A robot's battery sits in an open-ended tray under its floor. Close the rear end, but let a hand reach the battery's two plugs.

Datum: the tray's inner floor on the centreline, at its rear edge; mm. The tray is 396 wide inside, with 2 mm bends at the floor. Its sides have 4.5 mm holes for 4.2 mm tapping screws, 15 in from the edge, at heights 14 and 107. Tray and wall are painted. The robot's floor plate is at height 128. Two frame tubes and some leads pass within 40 of the centreline, from height 88 upward.

The battery's rear face is 80 in from the edge. Its plugs sit on the centreline at heights 50 and 20; the larger is 36 wide and reaches 55 back. A flat hatch, 164 x 80, covers the opening with two M4 screws 148 apart.

Spray from the road, which the sealed battery (IP65) and its plugs (IP67) withstand; no load beyond a pushing hand. Quantity: 40 a year.

With only a hand's push to bear, 2 mm sheet is enough. The wall is laser-cut from 5052-H32, which bends without cracking at a 2 mm radius. Two 24 mm tabs turn inward along the tray's sides and take the side screws in 3.3 mm pilot holes. The wall is 395 mm wide. At 396 mm, the tray's full inside width, it would have to be forced in, because paint on the four meeting faces adds about 0.3 mm. The other 0.7 mm is play for the folds, and the side screws draw the tabs and the tray's sides together.

The hand hole is 130 x 66 mm with 12 mm corners, centred 43 mm up. It spans heights 10 to 76, so both plugs lie behind it. The laser leaves its edges sharp, and they could cut the hand that goes in, so they are deburred and rounded by 0.5 mm before the wall is painted. The hatch overlaps it by 17 mm at the ends and 7 mm above and below. Its screws go into clinch nuts, because 2 mm of aluminium would hold barely three turns of M4.

The tabs start 2 mm above the tray's floor to clear its bends. Between them the wall reaches down to a 0.3 mm gap. A notch 90 mm wide clears the tubes by 5 mm at each side and 1 mm below. It stays open round and between them, so some spray gets in, which the sealed battery and plugs withstand.

CAD program (CadQuery, mm):

```python
"""Rear belly wall. The brief's datum lies at x = 0, y = -205, z = 98; the rear is toward -y."""

import cadquery as cq

FLOOR_Z = 226
SPINE_HALF = 45
RAIL_H = 40
RAIL_Z = FLOOR_Z - RAIL_H
BELLY_HALF = 200
BELLY_Y = 205
BELLY_Z = 96
BELLY_T = 2
BELLY_TAB = 24
HAND_HOLE = (130, 66)
HAND_HOLE_Z = 141
BELLY_HATCH_SCREW_X = 74
WALL_SCREW_Y, WALL_SCREW_Z, WALL_PILOT = 190, (112, 205), 3.3
WALL_PLAY = 0.5  # at each side of the tray, for paint and folds
CLINCH_HOLE = {4: 5.4, 5: 6.4}  # self-clinching nuts


def block(x, y, z):
    return cq.Workplane(origin=(x[0], y[0], z[0])).box(x[1] - x[0], y[1] - y[0], z[1] - z[0], centered=False)


def make_belly_wall():
    x, low = BELLY_HALF - BELLY_T - WALL_PLAY, BELLY_Z + 2 * BELLY_T
    inner = (
        block((BELLY_T - x, x - BELLY_T), (BELLY_T - BELLY_Y, 0), (low, FLOOR_Z))
        .edges("|Z and <Y")
        .fillet(BELLY_T)
    )
    screws = (
        cq.Workplane("YZ")
        .pushPoints([(-WALL_SCREW_Y, z) for z in WALL_SCREW_Z])
        .circle(WALL_PILOT / 2)
        .extrude(x + 1, both=True)
    )
    return (
        block((-x, x), (-BELLY_Y, BELLY_TAB - BELLY_Y), (low, FLOOR_Z - 1))
        .edges("|Z and <Y")
        .fillet(2 * BELLY_T)
        .cut(inner)
        .union(block((8 - x, x - 8), (-BELLY_Y, BELLY_T - BELLY_Y), (BELLY_Z + BELLY_T + 0.3, low)))
        .cut(block((-SPINE_HALF, SPINE_HALF), (-BELLY_Y, 0), (RAIL_Z - 1, FLOOR_Z)))  # rails and leads pass here
        .cut(screws)
    )


AT_HAND_HOLE = cq.Workplane("XZ", origin=(0, -BELLY_Y, HAND_HOLE_Z))

# its edges are deburred and rounded by 0.5 before painting, which is left undrawn
hand_hole = AT_HAND_HOLE.rect(*HAND_HOLE).extrude(-BELLY_T).edges("|Y").fillet(12)
hatch_screws = (
    AT_HAND_HOLE.pushPoints([(BELLY_HATCH_SCREW_X, 0), (-BELLY_HATCH_SCREW_X, 0)])
    .circle(CLINCH_HOLE[4] / 2)
    .extrude(-BELLY_T)
)

result = make_belly_wall().cut(hand_hole).cut(hatch_screws)
```
